A sprue picker stands on a moulding press's platen and is turned a quarter turn aside by hand; this part is its fixed foot. Heights are from the platen, positions from the turning axis. Four M12 bolts at 180 x 66 mm hold it down. A turning plate slides on its top at 106 mm, clamped by a 25 mm pin whose head, 48 mm across and 10 mm thick, pulls up against a seat at 55 mm. A 12 mm index pin drops 9 mm into the top at 36 mm radius, to the left and, a quarter turn on, to the front. A 20 mm peg hangs 31 mm below the plate at 32 mm radius and sweeps 90 degrees across the rear, between two M10 stop screws at 84 mm. The arm's stops load the foot with 410 N m sideways and 230 N m of twist together, or with 230 N m forward, in oily shop air. We need 300 a year.

The foot has to be stiff and give the turning plate a good sliding face, and its weight sits on the platen where it does no harm. So it is sand cast in iron, with sole and top milled.

The flange is 250 x 116 x 22 mm. Forward tilt works over 91 mm, from the front edge to the rear bolts: 230 / 0.091 = 2.5 kN, shared by two M12. The slots, 22 x 13.5 mm, let the fitter shift the foot sideways.

The neck is 100 mm across at its root and tapers for draft, with a 16 mm rib on each side. A core leaves the recess for the pin's head, and a cutter squares its seat. That leaves a bore 51 mm long for the pin.

The peg runs in a milled arc, 23 mm wide and 33 mm deep, so it clears the floor by 2 mm. The arc runs 2 degrees past the peg's travel at each end, so the screws stop it, not the iron. Pads on both sides give these screws their thread.

The model, in FreeCAD:

```python
"""Pedestal."""

import math
import FreeCAD as App
import Part
from FreeCAD import Vector

DRAFT, CAST_FILLET = 1.2, 3
LEAD_IN = 0.5
SWIVEL_RANGE = 90
FLANGE_W, FLANGE_D, FLANGE_T, FLANGE_R = 250, 116, 22, 14
BOLT_X, BOLT_Y, BOLT_SLOT = 90, 33, (22, 13.5)  # four M12 bolts in the platen
NECK_D, NECK_H = 100, 106
RIB_FOOT, RIB_TOP, RIB_H, RIB_T = 178, 124, 66, 16
RECESS_D, RECESS_H, PIN_SEAT_D, PIN_SEAT_Z = 68, 53, 52, 55
CENTRE_D = 25
PEG_R = 32
PEG_ANGLE = 45
PEG_XY = PEG_R * math.sin(math.radians(PEG_ANGLE))
TRACK_W, TRACK_H, TRACK_OVER = 23, 33, 2
STOP_Z = 84
STOP_PAD_X = 46
STOP_SPOT = 21
INDEX_R = 36
INDEX_D = 12
INDEX_LIFT = 10
PZ = Vector(0, 0, 1)
NZ = Vector(0, 0, -1)


def drilled(point, out, d, depth):
    """A hole from point into the face that looks along out."""
    return Part.makeCylinder(d / 2, depth, point, out * -1)


def seat(point, out, d, depth):
    """A reamed or bored hole with its lead-in."""
    lead_in = Part.makeCone(d / 2 + LEAD_IN, d / 2, LEAD_IN, point, out * -1)
    return [drilled(point, out, d, depth), lead_in]


def rounded(width, depth, radius, z, y=0):
    """A rectangle with rounded corners, centred on (0, y) at the level z."""
    arcs = []
    for i, (sx, sy) in enumerate(((1, 1), (-1, 1), (-1, -1), (1, -1))):
        centre = Vector(sx * (width / 2 - radius), y + sy * (depth / 2 - radius), z)
        circle = Part.Circle(centre, PZ, radius)
        arcs.append(Part.ArcOfCircle(circle, i * math.pi / 2, (i + 1) * math.pi / 2))
    edges = []
    for i, arc in enumerate(arcs):
        edges.append(Part.LineSegment(arcs[i - 1].EndPoint, arc.StartPoint).toShape())
        edges.append(arc.toShape())
    return Part.Wire(edges)


def drafted(width, depth, radius, height, y=0):
    """A rounded block that stands on z = 0 and narrows upwards by the draft."""
    inset = height * math.tan(math.radians(DRAFT))
    foot = rounded(width, depth, radius, 0, y)
    top = rounded(width - 2 * inset, depth - 2 * inset, radius - inset, height, y)
    return Part.makeLoft([foot, top], True, True)


def polar(radius, angle):
    a = math.radians(angle)
    return Vector(radius * math.cos(a), radius * math.sin(a), 0)


def roots(part, z):
    """The edges where bosses and ribs rise from the level z."""
    floor = max((f for f in part.Faces if abs(f.CenterOfMass.z - z) < 0.01), key=lambda f: f.Area)
    return [e for wire in floor.Wires if not wire.isSame(floor.OuterWire) for e in wire.Edges]


def junctions(part, where):
    """The edges at which the large tapered bosses run into ribs and walls."""
    bosses = [f for f in part.Faces if isinstance(f.Surface, Part.Cone) and f.Area > 5000]
    return [e for f in bosses for e in f.Edges if where(e.CenterOfMass)]


def pedestal_core():
    """The recess under the centre pin's head."""
    core = Part.makeCone(RECESS_D / 2, RECESS_D / 2 - 2, RECESS_H)
    return core.makeFillet(5, [e for e in core.Edges if e.CenterOfMass.z > RECESS_H - 0.01])


def pedestal_casting():
    """The pedestal as cast."""
    flange = drafted(FLANGE_W, FLANGE_D, FLANGE_R, FLANGE_T)
    flange = flange.makeFillet(CAST_FILLET, [e for e in flange.Edges if e.CenterOfMass.z > FLANGE_T - 0.01])
    neck = Part.makeCone(NECK_D / 2, NECK_D / 2 - NECK_H / 48, NECK_H)
    pads = drafted(2 * STOP_PAD_X + 8, 27, 6, NECK_H - 6, PEG_XY + 2)  # pads for the stop screws
    rib = Part.makeLoft(
        [rounded(RIB_FOOT, RIB_T, 4, FLANGE_T - 1), rounded(RIB_TOP, RIB_T - 3, 4, RIB_H)], True, True
    )
    casting = flange
    for boss in (neck, pads, rib):
        casting = casting.fuse(boss).removeSplitter()
    edges = roots(casting, FLANGE_T) + junctions(
        casting, lambda p: abs(p.y) < RIB_T / 2 and FLANGE_T + 1 < p.z < RIB_H + 1
    )
    casting = casting.makeFillet(CAST_FILLET, edges)
    return casting.cut(pedestal_core())


def bolt_slot():
    length, width = BOLT_SLOT
    x, r = (length - width) / 2, width / 2
    a, b, c, d = Vector(x, -r, 0), Vector(x, r, 0), Vector(-x, r, 0), Vector(-x, -r, 0)
    wire = Part.Wire([
        Part.Arc(a, Vector(x + r, 0, 0), b).toShape(),
        Part.LineSegment(b, c).toShape(),
        Part.Arc(c, Vector(-x - r, 0, 0), d).toShape(),
        Part.LineSegment(d, a).toShape(),
    ])
    return Part.Face(wire).extrude(Vector(0, 0, FLANGE_T + 1))


def peg_track():
    """The stop peg's track."""
    start = PEG_ANGLE - TRACK_OVER
    end = start + SWIVEL_RANGE + 2 * TRACK_OVER
    middle = (start + end) / 2
    r = TRACK_W / 2
    inner, outer = PEG_R - r, PEG_R + r
    wire = Part.Wire([
        Part.Arc(polar(outer, start), polar(outer, middle), polar(outer, end)).toShape(),
        Part.Arc(polar(outer, end), polar(PEG_R, end) + polar(r, end + 90), polar(inner, end)).toShape(),
        Part.Arc(polar(inner, end), polar(inner, middle), polar(inner, start)).toShape(),
        Part.Arc(polar(inner, start), polar(PEG_R, start) + polar(r, start - 90), polar(outer, start)).toShape(),
    ])
    track = Part.Face(wire).extrude(Vector(0, 0, TRACK_H))
    return track.translated(Vector(0, 0, NECK_H - TRACK_H))


def make_pedestal():
    slot = bolt_slot()
    tools = [slot.translated(Vector(x, y, 0)) for x in (-BOLT_X, BOLT_X) for y in (-BOLT_Y, BOLT_Y)]
    tools.append(drilled(Vector(0, 0, 0), NZ, PIN_SEAT_D, PIN_SEAT_Z))
    tools += seat(Vector(0, 0, NECK_H), PZ, CENTRE_D, NECK_H)
    for point in (Vector(-INDEX_R, 0, NECK_H), Vector(0, -INDEX_R, NECK_H)):  # at work and turned aside
        tools += seat(point, PZ, INDEX_D, INDEX_LIFT + 2)
    tools.append(peg_track())
    for side in (-1, 1):
        point, out = Vector(side * (STOP_PAD_X + 6), PEG_XY, STOP_Z), Vector(side, 0, 0)
        tools.append(drilled(point, out, STOP_SPOT, 6))
        tools.append(drilled(point, out, 10, STOP_PAD_X + 6 - PEG_XY + 2))
    pedestal = pedestal_casting()
    for tool in tools:
        pedestal = pedestal.cut(tool)
    return pedestal


result = make_pedestal()
Part.show(result)
```
